When a pool robot is lifted out, its dirt bucket empties through two ports in a sloping plastic wall. Something has to keep the dirt in while the water runs out.
- Port, seen from inside the bucket: 28 mm wide, from 14 mm below to 6 mm above a reference line across the slope.
- The wall round it is flat from 19 mm below to 8.8 mm above that line.
- A soft flap works in the port from the outside and must not be touched. Its leaf, which swings outward, lies 3.5 mm from the wall's inside. The hook and two legs that hold it stand still, and end 0.1 mm short of the wall's inside.
- Sand down to about 0.1 mm should stay inside.
- Chlorinated water, and rinsing with a garden hose.
- Two for each robot, 60,000 a year.

Holes of 0.1 mm are too fine to mould into the bucket's wall, but woven screen has them ready-made. A flat piece cut on a steel-rule die is the cheapest form it can take, and it goes on the inside, 3.5 mm from the flap's leaf. Water pressing outward then pushes it onto the wall.

Over the port the same water makes the screen sag, and 0.1 mm of sag lays it on the flap's hook. So the flap is touched, which the brief forbids. The leaf stays free: the push only seats the hook on the port's edge, and to reach the leaf across a port 20 mm high the screen would have to stretch by 8%. Whoever draws the flap must accept this touch, or make the hook and both legs shallower by more than the screen sags, before the screen is ordered.

The piece is 34 x 25.5 mm and 0.3 mm thick. That overlaps the port by 3 mm at the sides and the bottom and by 2.5 mm at the top, which is the width of the bond. At the top it stops 8.5 mm above the reference line, because the flat wall ends at 8.8 mm and a screen bent over the corner would peel. The corners are rounded by 2 mm, so that a hose or a finger finds no point to lift.

The model, in build123d:

```python
"""Drain screen. Woven screen of 0.1 mesh inside a drain port: the water runs out and the dirt stays."""

from build123d import *

OUTFALL_X = (90, 118)
OUTFALL_HIGH = 14
SCREEN_Y, SCREEN_THICK = (-OUTFALL_HIGH - 3, 8.5), 0.3


def figure(points, radius=0):
    """A flat face through the points; a pair of points in a list is an arc through the first to the second."""
    at, edges = points[0], []
    for step in [*points[1:], points[0]]:
        to = step[1] if isinstance(step, list) else step
        if to != at:
            edges.append(Edge.make_three_point_arc(at, step[0], to) if isinstance(step, list) else Edge.make_line(at, to))
        at = to
    face = Face(Wire(edges))
    face = face if face.normal_at().Z > 0 else Face(Wire([e.reversed() for e in edges[::-1]]))
    return face.fillet_2d(radius, face.vertices()) if radius else face


def oblong(us, vs, radius=0):
    return figure([(us[0], vs[0]), (us[1], vs[0]), (us[1], vs[1]), (us[0], vs[1])], radius)


half = (OUTFALL_X[1] - OUTFALL_X[0]) / 2 + 3
with BuildPart() as screen:
    with BuildSketch():
        add(oblong((-half, half), SCREEN_Y, 2))
    extrude(amount=SCREEN_THICK)

result = screen.part
```
